One phase of a star-connected, water-cooled motor must give 140 rpm/V and carry 30 A, in a core with a mean gap field of 0.63 T, 50 mm length and 20.6 mm gap radius. With angles from a fixed mark and distances measured back from the core's rear face, it starts in a lug at radius 18.3 mm, 67° and 7 mm, serves the teeth at 60°, 30°, 210° and 240° with each neighbour wound the opposite way, and ends in a link at radius 18.3 mm, 247° and 7 mm. The insulated teeth are 3.5 mm wide, with radial room from 10.5 to 18.75 mm and slot mouths of 1.7 mm; the other phases cross at 4.1 and 5.5 mm, round a boss of 12.5 mm radius. The yearly need is 3,000, from a maker without a needle winder.

Two phases conduct at a time, so 28 turns give 2 × 28 × 2 × 0.63 × 0.050 × 0.0206 × 0.93 = 0.068 N m/A, which is 140 rpm/V. Four teeth share them, seven each.

Seven turns in one layer at 1.18 mm pitch fill the radial room with 1.1 mm copper under 0.02 mm of enamel. That wire also passes the 1.7 mm mouth, one strand at a time.

The phase is one unbroken length, so no joint lies in the coils. It winds two neighbouring teeth, crosses to the opposite two and runs on to the link. The jumper between neighbours dips 1.8 mm below the end turns. The crossover runs at 14.6 mm radius and 6.9 mm behind the core, clear of the boss and below the other two crossovers. Its bends have a 1.7 mm radius, about 1.5 wire diameters.

The model, in build123d:

```python
"""Winding U. z = 0 is the base's mounting face, 19 mm behind the core's rear face; +Z points to the front."""

import functools
import math
from build123d import *

BASE_L = 10.5
SLOTS, SHEETS, SHEET = 12, 143, 0.35  # stacked to height, a sheet more or less
CORE_AT = 19
END_COAT = 0.2
CORE_L = SHEETS * SHEET
SLOT_PITCH = 360 / SLOTS
LEAD_CIRCLE = 36
LEAD_STEP = 25
LEADS_TURN = 105
WINDING, KEY_TOOTH = "AabBCcaABbcC", 2  # small letters are wound the other way round
WIRE_D = 1.1
TURNS, TURN_PITCH, FIRST_TURN, COIL_W = 7, 1.18, 11.1, 4.7  # to the wire's centre
WIRE_BEND_R, JUMPER_DROP, CROSSOVER_R = 1.7, 1.3, 14.6
TAIL_KNEES_AT = (15, 14.3)
PHASES = {  # teeth in the order of winding, the crossover's way round and station, the lead's place in the row
    "U": ((1, 0, 6, 7), -1, 12.1, -1),
    "V": ((2, 3, 8, 9), 1, 14.9, 0),
    "W": ((4, 5, 11, 10), 1, 13.5, 1),
}
MIDDLE_LUG_SLANT = 50
CARRIER_FLOOR = 1
PAD_H = 0.5
CARRIER_AT = BASE_L + PAD_H
LINKS_AT = CARRIER_AT + CARRIER_FLOOR


def polar(r, degrees, z=0):
    return Vector(r, 0, z).rotate(Axis.Z, degrees)


def lead_turn(place):
    return LEADS_TURN + place * LEAD_STEP


def lead_spots(z=0):
    """Where the leads of U, V and W run through the base."""
    return [polar(LEAD_CIRCLE / 2, lead_turn(place), z) for *_, place in PHASES.values()]


def coil_legs(tooth, inward):
    """Where the wire runs through the two slots beside a tooth, in the order of winding: forward, back, forward..."""
    side = -1 if WINDING[tooth].isupper() else 1
    layers = [FIRST_TURN + turn * TURN_PITCH for turn in range(TURNS)]
    azimuth = 90 + (tooth - KEY_TOOTH) * SLOT_PITCH
    return [Vector(out, s * COIL_W / 2).rotate(Axis.Z, azimuth) for out in layers[::-1 if inward else 1] for s in (side, -side)]


def azimuth_of(point):
    return math.degrees(math.atan2(point.Y, point.X)) % 360


def at(point, z):
    return Vector(point.X, point.Y, z)


def start_leg(phase):
    return coil_legs(PHASES[phase][0][0], inward=True)[0]


def lug_length():
    """From a lead to its winding's tail; the outer two tails come straight down."""
    return (start_leg("U") - lead_spots()[0]).length


def lug_seats():
    """Each lug's lead hole, with X toward its tail hole; the middle lug points inward, past its neighbour."""
    u, v, w = lead_spots()
    ways = start_leg("U") - u, polar(1, LEADS_TURN - 90 - MIDDLE_LUG_SLANT), start_leg("W") - w
    return [Location(spot, azimuth_of(way)) for spot, way in zip((u, v, w), ways)]


@functools.cache
def winding_path(phase):
    """One unbroken wire: from its lug round two neighbouring teeth, across to the two opposite, and to the star link."""
    teeth, way, level, place = PHASES[phase]
    rear, front = CORE_AT - END_COAT, CORE_AT + CORE_L + END_COAT
    pairs = [coil_legs(first, inward=True) + coil_legs(second, inward=False) for first, second in (teeth[:2], teeth[2:])]
    start, leave, arrive = pairs[0][0], pairs[0][-1], pairs[1][0]
    with BuildLine(mode=Mode.PRIVATE) as path:
        if place:
            Line(at(start, LINKS_AT), at(start, rear))
        else:
            hole = (lug_seats()[1] * Pos(lug_length(), 0)).position
            FilletPolyline(at(hole, LINKS_AT), at(hole, TAIL_KNEES_AT[1]), at(start, TAIL_KNEES_AT[0]), at(start, rear), radius=WIRE_BEND_R)
        for legs in pairs:
            for leg in legs:
                Line(at(leg, rear), at(leg, front))
            for n, (a, b) in enumerate(zip(legs, legs[1:])):
                z, bulge = (rear, -1) if n % 2 else (front, 1)
                if n == 2 * TURNS - 1:  # the jumper to the next tooth dips under its end turns
                    z -= JUMPER_DROP
                    Line(at(a, rear), at(a, z))
                    Line(at(b, z), at(b, rear))
                ThreePointArc(at(a, z), at((a + b) / 2, z + bulge * (b - a).length / 2), at(b, z))
        # The crossover runs round the post, inside the other phases' tails
        slant = way * math.degrees(math.acos(CROSSOVER_R / leave.length))
        on, off = azimuth_of(leave) + slant, azimuth_of(arrive) - slant
        middle = on + way * (way * (off - on) % 360) / 2
        FilletPolyline(at(leave, rear), at(leave, level), polar(CROSSOVER_R, on, level), radius=WIRE_BEND_R)
        ThreePointArc(*[polar(CROSSOVER_R, a, level) for a in (on, middle, off)])
        FilletPolyline(polar(CROSSOVER_R, off, level), at(arrive, level), at(arrive, rear), radius=WIRE_BEND_R)
        Line(at(pairs[1][-1], rear), at(pairs[1][-1], LINKS_AT))
    return Wire(path.edges())


@functools.cache
def make_winding(phase):
    path = winding_path(phase)
    with BuildPart() as winding:
        with BuildSketch(Plane(path @ 0, z_dir=path % 0)):
            Circle(WIRE_D / 2)
        sweep(path=path)
    return winding.part


result = make_winding('U')
```
